This sleeve locks a folding arm of a cargo drone by hand. Datum: the fold's parting face, x outward along the arm.

- The arm's socket is 58 mm across, with an M58 × 2 thread from x = 49 to 75. Beyond it the socket is 55 mm across, with twelve 6.5 mm holes at x = 79.6.
- The fork's tongue lies up to half round the socket. Its outer radius is 35 mm up to x = 28, then tapers by 6° to its end at x = 42.
- The sleeve must press the tongue onto the socket without play, against arm moments up to 422 N m, and free it when opened. A stop ring 60 mm across stands at x = 89.
- A bought plunger, M8 × 0.75 with 6 mm of thread and a 4 mm pin that reaches 5 mm beyond it, must lock it from turning.
- A rotor blade may pass 45 mm from the axis.
- Gloves, rain, grit; 600 a year.

Play at the fold is multiplied at the rotor, so the sleeve wedges instead of merely covering the joint. Its bore is a 6° cone that matches the tongue. The cone runs 3.5 mm past the tongue's end, which leaves travel for wear. Of this, 1.65 mm can be used: any further, and the plunger's 4 mm pin no longer enters the socket's 6.5 mm holes.

Cone and thread are cut in one chucking from thick-walled 6061 tube, so that they share an axis. Between them, a plain bore 0.06 mm larger in radius than the socket guides the sleeve.

It starts at x = 28 and overlaps the tongue by 14 mm. Eight turns move it 16 mm, until its thread meets the stop ring, with 3.5 mm of full thread still engaged.

The outside is 76 mm across, inside the blade's limit. Eight flutes at the outer end give a gloved hand its grip. A flat there seats the plunger at x = 80, over 6 mm of wall, as long as its thread.

The part in CadQuery (millimetres):

```python
"""Lock sleeve, drawn upright: z here is the arm's x, from the parting face, and x points to the plunger. Runs on the socket's greased thread; its cone wedges the fork's tongue against the socket, and its pilot bore bears on the socket.
Its plunger stands 2 proud until the cone is within 0.1 of the tongue, and only then drops into one of the socket's twelve holes. Opened, its thread meets the stop ring."""

import math
import cadquery as cq

PLUNGER_D = 8
TONGUE_R = 35
TONGUE_L = 42
TAPER = 6
SOCKET_R = 29
LOCK_R = 38
LOCK_FROM = 28
LOCK_END = 88
LOCK_RESERVE = 2.5                                      # left in the cone for play and wear; the plunger's holes allow 1.65 of it
CONE_END = TONGUE_L + LOCK_RESERVE + 1
LOCK_THREAD_XS = (54, 73)
LOCK_TAIL_R = 30.5
FLUTES, FLUTE_R, FLUTE_DEPTH, FLUTE_FROM = 8, 8, 2.5, 66        # the sleeve's grip
PLUNGER_X, PLUNGER_SEAT = 80, 36.5


def tan(degrees):
    return math.tan(math.radians(degrees))


def tongue_r(x):
    return TONGUE_R - max(x - LOCK_FROM, 0) * tan(TAPER)


LOCK_OUTSIDE = [(LOCK_R - 1, LOCK_FROM), (LOCK_R, LOCK_FROM + 1), (LOCK_R, LOCK_END - 4), (LOCK_R - 3, LOCK_END)]
PILOT_R = SOCKET_R + 0.06
LOCK_INSIDE = [(TONGUE_R + 0.5, LOCK_FROM), (tongue_r(LOCK_FROM + 0.5), LOCK_FROM + 0.5), (tongue_r(CONE_END), CONE_END), (PILOT_R + 0.6, CONE_END),
               (PILOT_R, CONE_END + 1.6), (PILOT_R, LOCK_THREAD_XS[0])]
LOCK_TAIL = [(LOCK_TAIL_R, LOCK_END), (LOCK_TAIL_R, LOCK_THREAD_XS[1])]

sleeve = (
    cq.Workplane("XZ")
    .polyline([*LOCK_OUTSIDE, *LOCK_TAIL, *((SOCKET_R, x) for x in LOCK_THREAD_XS[::-1]), *LOCK_INSIDE[::-1]])
    .close()
    .revolve(360, (0, 0, 0), (0, 1, 0))
)
flutes = (
    cq.Workplane("XY", origin=(0, 0, FLUTE_FROM))
    .polarArray(LOCK_R - FLUTE_DEPTH + FLUTE_R, 180 / FLUTES, 360, FLUTES)
    .circle(FLUTE_R)
    .extrude(LOCK_END - FLUTE_FROM)
)
plunger_flat = (
    cq.Workplane("XY", origin=(PLUNGER_SEAT, 0, FLUTE_FROM))
    .box(FLUTE_R, LOCK_R, LOCK_END - FLUTE_FROM, centered=(False, True, False))
)
plunger_hole = cq.Workplane("YZ", origin=(0, 0, PLUNGER_X)).circle(PLUNGER_D / 2).extrude(LOCK_R)

result = sleeve.cut(flutes).cut(plunger_flat).cut(plunger_hole)
```
